A motor's signal lead comes up through its cap and must turn forward into a sleeve. Please design the cover that guides it, seals it and takes its pull.

The datum is the centre of the cap's window, on its flat top, with x toward the shaft end. The window is 4.4 mm in x by 9 mm in y. The pad round it is 25 mm wide, with side edges rounded to 1.2 mm, and its flat runs from x = −7 to 14. M2 threads lie at (0, ±9.5), for pan-head screws with 4 mm heads. A 1.5 mm rubber sheet will seal the joint.

Six 0.8 mm wires leave forward at y = −4.6, 5.7 mm up, beside another lead. They pass a rubber wire seal, 4.7 mm across and 3.5 mm long. The sleeve has a 6.25 mm bore. Resin can be cast round the wires; a pull on the lead must not reach the plug inside.

Height limit: 20 mm. Coolant outside, up to 100 °C, 12,000 a year.

A hollow shell with a nozzle, at this volume, is an injection moulding. PBT-GF30 V0 takes the heat and is flame-retardant. The walls are 1.4 mm, and 0.9 mm round the wire seal, with 1° of draft; a slide forms the front with its nozzle.

Two feet, 1.2 mm high, stand under the screw ears. They set the 1.5 mm rubber to a 20 % squeeze. The body is scalloped at 4.6 mm diameter, so the 4 mm screw heads reach ears only 5.4 mm high.

The nozzle is 6.2 mm across and 4 mm long for the sleeve to push over. Its 4.4 mm mouth grips the 4.7 mm wire seal, and a passage follows that narrows from 3.9 to 3.8 mm.

The room inside is narrow between the screws and widens to 14.2 mm behind the front wall. Resin cast there forms a block far wider than the passage. A pull on the lead presses the block on the wall and leaves the plug alone. The back is rounded, and the top is 11.2 mm up.

CAD program (build123d, mm):

```python
"""Encoder outlet."""

from math import radians, tan
from build123d import *

MOULD_DRAFT = 1
M2_CLEAR = 2.4
OUTLET_SCREW_Y = 9.5
OUTLET_BACK, OUTLET_FRONT, OUTLET_W, OUTLET_H, OUTLET_R = -5.5, 9, 17, 11.2, 1.8
OUTLET_FOOT_L, OUTLET_FOOT_W, OUTLET_FOOT_R, OUTLET_EAR_H, OUTLET_SCALLOP_D, OUTLET_SLOPE = 12, 24, 4, 5.4, 4.6, 3.5
OUTLET_WALL = 1.4
GASKET_ROOM = 1.2
ENCODER_Y, NOZZLE_H = -4.6, 5.7
NOZZLE_D, NOZZLE_BORE, NOZZLE_L, WIRE_SEAL_L = 6.2, 4.4, 4, 3.5
UP = (Align.CENTER, Align.CENTER, Align.MIN)
DOWN = (Align.CENTER, Align.CENTER, Align.MAX)


def lean(height, angle):
    """What a wall of this height moves sideways at this draft."""
    return height * tan(radians(angle))


def nozzle_face(x, y):
    return Plane(origin=(x, y, NOZZLE_H), x_dir=(0, 1, 0), z_dir=(1, 0, 0))


def nozzle(x, y):
    """The spigot that a sleeve is pushed over."""
    with BuildPart() as spigot:
        with Locations(nozzle_face(x + NOZZLE_L, y)):
            Cone(NOZZLE_D / 2 + 0.02, NOZZLE_D / 2 - 0.06, NOZZLE_L + OUTLET_WALL, align=DOWN)
        chamfer(spigot.faces().sort_by(Axis.X)[-1].edges(), 0.2)
    return spigot.part


def nozzle_bore(x, y):
    """The seat of the wire seal, and the passage behind it."""
    r, depth = NOZZLE_BORE / 2, NOZZLE_L + OUTLET_WALL + 1
    with BuildPart() as bore:
        with Locations(nozzle_face(x + NOZZLE_L, y)):
            Cone(r - lean(WIRE_SEAL_L, MOULD_DRAFT), r, WIRE_SEAL_L, align=DOWN)
            Cone(r - 0.2 - lean(depth, MOULD_DRAFT), r - 0.2, depth, align=DOWN)
    return bore.part


def outlet_slope(inset=0):
    """What the rounded back takes off the encoder outlet."""
    back, top, r = OUTLET_BACK + inset - 0.01, OUTLET_H - inset, OUTLET_SLOPE + 1 - inset
    with BuildPart() as slope:
        with BuildSketch(Plane.XZ):
            with Locations((back, top)):
                Rectangle(2 * r, 2 * r)
            with Locations((back + r, top - r)):
                Circle(r, mode=Mode.SUBTRACT)
        extrude(amount=OUTLET_W, both=True)
    return slope.part


def encoder_outlet_room():
    with BuildPart() as room:
        with BuildSketch(Plane.XY.offset(GASKET_ROOM)):
            Polygon(*[(x, side * y) for side in (1, -1) for x, y in (
                (OUTLET_BACK + OUTLET_WALL, OUTLET_SCREW_Y - OUTLET_SCALLOP_D / 2 - OUTLET_WALL), (1.5, OUTLET_SCREW_Y - OUTLET_SCALLOP_D / 2 - OUTLET_WALL),
                (3.5, OUTLET_W / 2 - OUTLET_WALL), (OUTLET_FRONT - OUTLET_WALL, OUTLET_W / 2 - OUTLET_WALL))[::-side]], align=None)
        extrude(amount=OUTLET_H - GASKET_ROOM - OUTLET_WALL, taper=MOULD_DRAFT)
        fillet(room.faces().sort_by(Axis.Z)[-1].edges(), 0.8)
        add(outlet_slope(OUTLET_WALL), mode=Mode.SUBTRACT)
    return room.part


screws = [(0, -OUTLET_SCREW_Y), (0, OUTLET_SCREW_Y)]
with BuildPart() as outlet:
    with BuildSketch(Plane.XY.offset(GASKET_ROOM)):
        with Locations(((OUTLET_BACK + OUTLET_FRONT) / 2, 0)):
            RectangleRounded(OUTLET_FRONT - OUTLET_BACK, OUTLET_W, OUTLET_R + 0.3)
    extrude(amount=OUTLET_H - GASKET_ROOM, taper=MOULD_DRAFT)
    add(outlet_slope(), mode=Mode.SUBTRACT)
    fillet(outlet.edges().filter_by(lambda e: min(v.Z for v in e.vertices()) > OUTLET_EAR_H), OUTLET_R - 0.6)
    with BuildSketch(Plane.XY.offset(GASKET_ROOM)):
        RectangleRounded(OUTLET_FOOT_L, OUTLET_FOOT_W, OUTLET_FOOT_R)
    extrude(amount=OUTLET_EAR_H - GASKET_ROOM, taper=2 * MOULD_DRAFT)
    with Locations([(*p, OUTLET_EAR_H) for p in screws]):
        Cone(OUTLET_SCALLOP_D / 2, OUTLET_SCALLOP_D / 2 + lean(OUTLET_H, MOULD_DRAFT), OUTLET_H, align=UP, mode=Mode.SUBTRACT)
    with Locations(screws):
        Cylinder(OUTLET_SCALLOP_D / 2 - 0.1, GASKET_ROOM, align=UP)
        Hole(M2_CLEAR / 2)
    add(nozzle(OUTLET_FRONT, ENCODER_Y))
    add(encoder_outlet_room(), mode=Mode.SUBTRACT)
    add(nozzle_bore(OUTLET_FRONT, ENCODER_Y), mode=Mode.SUBTRACT)

result = outlet.part
```
